Each shoulder cheek of our robot arm is open on its outer side and needs a cover, 600 a year over both sides. The cheek's edge is a flat land: a 65 mm radius about the shoulder axis, a 53 mm radius centred 144 mm from it, and hollow flanks of 300 mm radius between. A foam gasket, 2 mm thick, lies in a 1.4 mm recess just inside a 2.5 mm lip. The land has five M3 threads, 3.5 mm in from the edge: a pair 32 mm along from the shoulder axis, a pair 134 mm along, and one on the long axis at the 65 mm end. Recess and foam bend inward round each thread, so that the foam there reaches 9.5 mm in from the edge.

Under one side, two belt pulleys, up to 54 mm across, stand up to 9 mm above the land, one on the axis and one 132.5 mm along. Under the other, a moving cable bundle needs 17 mm over the middle. It includes 200 V motor leads, so the cover must not need an earth wire. Expect coolant splashes, knocks and frequent removal for belt checks.

Both cheeks have the same outline, symmetrical about its long axis, so one moulding can fit either side. That doubles the run to 600 a year and makes a mould worthwhile. ABS takes knocks and, as an insulator, needs no earth.

The cable side sets the height. A dome 21 mm high with a 3 mm wall leaves 18 mm inside, against the 17 asked for; the pulleys need only 9.

The dome's sides lean 35°, which frees it from the mould, and a 1.5 mm blend at their foot softens the corner where a knock would start a crack. Round the dome runs a flat flange that presses on lip and gasket.

Five M3 screws sit 3.5 mm in from the edge, outside the gasket. At each, a 13 mm post fills the dome's hollow, so the flange carries on over the foam there and squeezes it evenly. The posts widen by 1° toward the dome, from 13 mm at the open side, so that the mould's core draws off them. The opposite taper would leave an undercut of about 0.05 mm over their 2.7 mm of height.

The model, in build123d:

```python
"""Shoulder cover."""

import math
from collections import namedtuple
from build123d import *

DRAFT = 1  # degrees; the cover is drawn from its mould along z
CLEARANCE = {3: 3.4, 4: 4.5, 5: 5.5, 6: 6.6, 8: 9, 10: 10.3}
Motor = namedtuple("Motor", "watts torque frame flange corner pilot spigot circle screw screws length sockets shaft reach key grams")  # sockets: how far back they lie, as a share of the length
MOTOR_750 = Motor(750, 2.39, 80, 8, 104, 70, 3, 90, 6, 4, 130, 0.78, 19, 35, 6, 2800)
MOTOR_100 = Motor(100, 0.32, 40, 5, 53, 30, 2.5, 46, 4, 2, 88, 0.78, 8, 25, 3, 600)
Reducer = namedtuple("Reducer", "kind ratio rated peak d flange circle screw screws body tail depth face out out_circle out_screw out_screws shaft reach bore grams")
REDUCER_2 = Reducer("flat unit 32", 100, 96, 233, 110, 16, 102, 5, 12, 92, 92, 16, 29, 82, 53, 6, 12, 19, 37, 0, (1650, 650, 250))
REDUCER_5 = Reducer("flat unit 17", 80, 15, 29, 66, 8, 58, 3, 8, 50, 50, 10, 18, 42, 22, 4, 6, 8, 26, 0, (290, 120, 40))
Tooth = namedtuple("Tooth", "name pitch width land back groove depth tip flange outline")
HTD_5M = Tooth("HTD 5M", 5, 15, 0.572, 1.168, 3.4, 2.2, 0.45, 1.5, [(0.58, 1.942), (1.069, 1.608), (1.436, 0.969), (1.8, 0)])
HTD_3M = Tooth("HTD 3M", 3, 9, 0.381, 0.799, 2, 1.3, 0.3, 1.2, [(0.354, 1.148), (0.653, 0.944), (0.877, 0.553), (1.1, 0)])
Belt = namedtuple("Belt", "tooth length driven driver centres")  # teeth of the reducer's and of the motor's pulley
BELT_2 = Belt(HTD_5M, 425, 32, 32, 132.5)
BELT_5 = Belt(HTD_3M, 270, 25, 25, 97.5)
Bearing = namedtuple("Bearing", "bore d width grams")
ARM_BEARING, WRIST_BEARING = Bearing(80, 100, 10, (89, 62)), Bearing(50, 65, 7, (31, 21))  # 6816 and 6810
Outline = namedtuple("Outline", "head tail length flank side")  # end radii, their distance, the flanks' radius (minus: bulging), half the flat of a square end
CHEEK_OUTLINE = Outline(65, 53, 144, 300, 0)
FOREARM_OUTLINE = Outline(43, 8, 156, -4000, 38.5)
Fork = namedtuple("Fork", "outline near far gap link inside reducer motor belt belt_at deck deck_from plate bearing bearing_at dome ledge slope cover_wall cover_screws")
FORK_2 = Fork(CHEEK_OUTLINE, 92, 72, 39, 37, 27, REDUCER_2, MOTOR_750, BELT_2, 91.25, 66, 63, 10, ARM_BEARING, 41, 21, 6.6, 35, 3, (32, 134))
FORK_5 = Fork(FOREARM_OUTLINE, 57, 48.5, 31, 29, 21.5, REDUCER_5, MOTOR_100, BELT_5, 63.8, 47, 49, 6, WRIST_BEARING, 32.5, 19, 7.6, 9, 2.5, (17, 155))
RIM_BOSS = 14
COVER_SCREW = 3
COVER_SCREW_IN = 3.5
COVER_ROUND, COVER_CORNER = 4, 8
COVER_POST, COVER_SEAT = RIM_BOSS - 1, 6  # under each screw; the flat for its head, in the blend at the dome's foot
SLOPE = math.tan(math.radians(DRAFT))
UP = (Align.CENTER, Align.CENTER, Align.MIN)


def flank_centre(o):
    a, b, span = o.head + o.flank, o.tail + o.flank, math.hypot(o.length, o.side)
    along = (a * a - b * b + span * span) / (2 * span)
    way = Vector(o.length, o.side) / span
    return way * along + Vector(-way.Y, way.X) * math.copysign(math.sqrt(a * a - along * along), o.flank)


def half_width(o, x):
    """Of an outline, on its flank."""
    centre = flank_centre(o)
    return centre.Y - math.copysign(math.sqrt(o.flank ** 2 - (x - centre.X) ** 2), o.flank)


def outline(o, inset=0, corner=3):
    """A link seen from the side: a round head, two curved flanks, and a round or square tail."""
    spare = max(corner - (o.tail - inset), 0)
    o = Outline(o.head - inset, o.tail - inset + spare, o.length - spare, o.flank + inset, o.side - spare)
    centre, end = flank_centre(o), Vector(o.length, o.side)
    a, b = centre * (o.head / (o.head + o.flank)), end + (centre - end) * (o.tail / (o.tail + o.flank))
    middle, tip = Vector((a.X + b.X) / 2, half_width(o, (a.X + b.X) / 2)), end + Vector(o.tail, 0)
    with BuildSketch() as shape:
        with BuildLine():
            ThreePointArc(a, (-o.head, 0), (a.X, -a.Y))
            for s in (1, -1):
                ThreePointArc(*[(p.X, s * p.Y) for p in (a, middle, b)])
            if o.side:
                for s in (1, -1):
                    RadiusArc((b.X, s * b.Y), (tip.X, s * tip.Y), s * o.tail)
                Line(tip, (tip.X, -tip.Y))
            else:
                ThreePointArc(b, tip, (b.X, -b.Y))
        make_face()
    return upward(shape.sketch)


def upward(sketch):
    face = sketch.face()
    return Sketch([face if face.normal_at().Z > 0 else -face])


def cover_screws(f):
    o = f.outline
    flanks = [(x, s * (half_width(o, x) - COVER_SCREW_IN)) for x in f.cover_screws for s in (1, -1)]
    return flanks + [(COVER_SCREW_IN - o.head, 0)] * (f is not FORK_5)


def dome(shape, wall, high, ledge, slope, inside):
    """The raised part of a moulded cover, or the room under it."""
    lean = math.tan(math.radians(slope))
    inset = ledge - wall * lean + inside * wall / math.cos(math.radians(slope))
    with BuildPart() as body:
        extrude(shape(inset), amount=high - inside * wall, taper=slope)
        fillet(body.edges().group_by(Axis.Z)[-1], COVER_ROUND - inside * wall)
    return body.part


def cover_room(shape, wall, high, ledge, slope, screws):
    """Under the dome; a post at each screw carries the flange on over the gasket, and widens toward the dome to free the core."""
    with BuildPart() as room:
        add(dome(shape, wall, high, ledge, slope, True))
        with Locations(*screws):
            Cone(COVER_POST / 2, COVER_POST / 2 + high * SLOPE, high, align=UP, mode=Mode.SUBTRACT)
    return room.part


def cover_solid(shape, wall, high, ledge, slope):
    with BuildPart() as cover:
        extrude(shape(0), amount=wall, taper=DRAFT)
        add(dome(shape, wall, high, ledge, slope, False))
        fillet(cover.faces().filter_by(Plane.XY).sort_by(Axis.Z)[1].inner_wires()[0].edges(), wall / 2)
    return cover.part


def moulded_cover(shape, wall, high, ledge, slope, screws):
    with BuildPart() as cover:
        add(cover_solid(shape, wall, high, ledge, slope))
        add(cover_room(shape, wall, high, ledge, slope, screws), mode=Mode.SUBTRACT)
        with Locations(*[(x, y, wall) for x, y in screws]):
            Hole(CLEARANCE[COVER_SCREW] / 2, wall)
            Cylinder(COVER_SEAT / 2, wall, align=UP, mode=Mode.SUBTRACT)
    return cover.part


def side_cover_sizes(f):
    def shape(inset):  # the dome's wall stays even round its corners
        return outline(f.outline, inset, COVER_CORNER - max(inset - f.ledge, 0))

    return shape, f.cover_wall, f.dome, f.ledge, f.slope, cover_screws(f)


result = moulded_cover(*side_cover_sizes(FORK_2))
```
